A spring balancer takes weight off a robot's shoulder, and this part carries its pull from a piston to an eye on the arm's crank pin. The pull varies from 2.3 to 5.8 kN over a stroke of about 225 mm, some hundred times an hour. It slides in two self-lubricating bushes of 35 mm bore. Its rear end lies 757 mm from the crank pin's centre and is held in the piston by an M20 screw. The eye's shank ends 80 mm from that centre; an M20 stud joins it, and two locknuts, 10 mm thick each, need room between. Even fully drawn in, the front 130 mm stays outside the gaiter. Fitters must hold it against turning. Abrasive dust is about; 40 a year.

The bushes set the diameter, and strength doesn't come into question: 5.8 kN on an M20 thread's 245 mm² is 24 MPa. Wear does, with a hundred strokes an hour near ceramic dust. So I saw the rod from C45 shafting, grind it centreless and hard-chrome it. It is ground to 34.94 mm, and 0.01 mm of chrome a side brings it to 34.96 mm. That is within f7, and leaves running play in bushes that have closed up a little in pressing.

Length follows from the ends. 757 mm less the eye's 80 leaves 677, and 22 of that go to the two locknuts, so the rod is 655 mm long.

Both ends have M20 threads 45 mm deep, one for the piston's screw and one for the stud. Two spanner flats, 30 mm across, lie 45 to 70 mm from the front end. They stay outside the gaiter in every position, so in use their edges never meet a bush or a seal. In fitting they do, as bushes and gaiter go on over the front end, and sharp edges would score the bushes and cut the gaiter. So both ends have a chamfer 2 mm long at 30° to the axis, and the flats' edges are broken by 0.5 mm all round. The end faces are still 32.6 mm across, enough for a locknut of 30 mm across flats to seat on.

The model, in CadQuery:

```python
"""Balancer rod: z runs from its rear end, 757 mm from the crank pin's centre, toward the eye."""

from math import acos, cos, degrees, radians, sin, tan
import cadquery as cq

PITCH = {3: 0.5, 4: 0.7, 5: 0.8, 6: 1, 8: 1.25, 10: 1.5, 12: 1.75, 16: 2, 20: 2.5}
CORE = {3: 2.5, 4: 3.3, 5: 4.2, 6: 5, 8: 6.8, 10: 8.5, 12: 10.2, 16: 14, 20: 17.5}


def polar(r, angle, x=0, y=0):
    return x + r * cos(radians(angle)), y + r * sin(radians(angle))


ROD_D = 35
ROD_LENGTH = 655
ROD_GROUND = ROD_D - 0.06  # f7 once it is chromed, so that it runs in its two pressed bushes
ROD_FLATS = (30, 45, 70)
ROD_CHAMFER = (2, 30)  # length, and angle to the axis: leads the rod into bushes and gaiter
EDGE_BREAK = 0.5  # on the flats' edges, over which bushes and gaiter pass in fitting
ROD_TAPS = (20, 45)  # thread and its depth, in both ends


def spun(points):
    """Points (radius, z), to be revolved about z."""
    return cq.Workplane("XZ").polyline(points).close().revolve(360, (0, 0, 0), (0, 1, 0))


def spanner_flats(r, width, z0, z1):
    """What two flats take off a rod of radius r, with the breaks along their sides and round their ends."""
    corner = degrees(acos(width / 2 / r))
    y = r * sin(radians(corner)) - EDGE_BREAK
    tip = polar(r, 90 + corner / 2, width / 2, y)
    side = [(tip[0], -tip[1]), (width / 2, -y), (width / 2, y), tip]
    core = (
        cq.Workplane("XY", origin=(0, 0, z0 - 5))
        .polyline(side + [(-a, -b) for a, b in side])
        .close()
        .extrude(z1 - z0 + 10)
    )
    room = spun([
        (0, z0),
        (r - EDGE_BREAK, z0),
        (r + 1, z0 - EDGE_BREAK - 1),
        (r + 1, z1 + EDGE_BREAK + 1),
        (r - EDGE_BREAK, z1),
        (0, z1),
    ])
    return room.cut(core)


def tapped_hole(d, depth):
    """A blind tapped hole that runs up from z = 0, with its core drilled two pitches deeper."""
    core = CORE[d] / 2
    drilled = depth + 2 * PITCH[d]
    return spun([
        (0, -1),
        (d / 2, -1),
        (d / 2, depth),
        (core, depth),
        (core, drilled),
        (0, drilled + core * tan(radians(20))),
    ])


r, (lead, angle) = ROD_GROUND / 2, ROD_CHAMFER
end = r - lead * tan(radians(angle))
rod = spun([(0, 0), (end, 0), (r, lead), (r, ROD_LENGTH - lead), (end, ROD_LENGTH), (0, ROD_LENGTH)])

width, near, far = ROD_FLATS
rod = rod.cut(spanner_flats(r, width, ROD_LENGTH - far, ROD_LENGTH - near))

tap = tapped_hole(*ROD_TAPS)
rod = rod.cut(tap).cut(tap.mirror("XY").translate((0, 0, ROD_LENGTH)))

result = rod
```
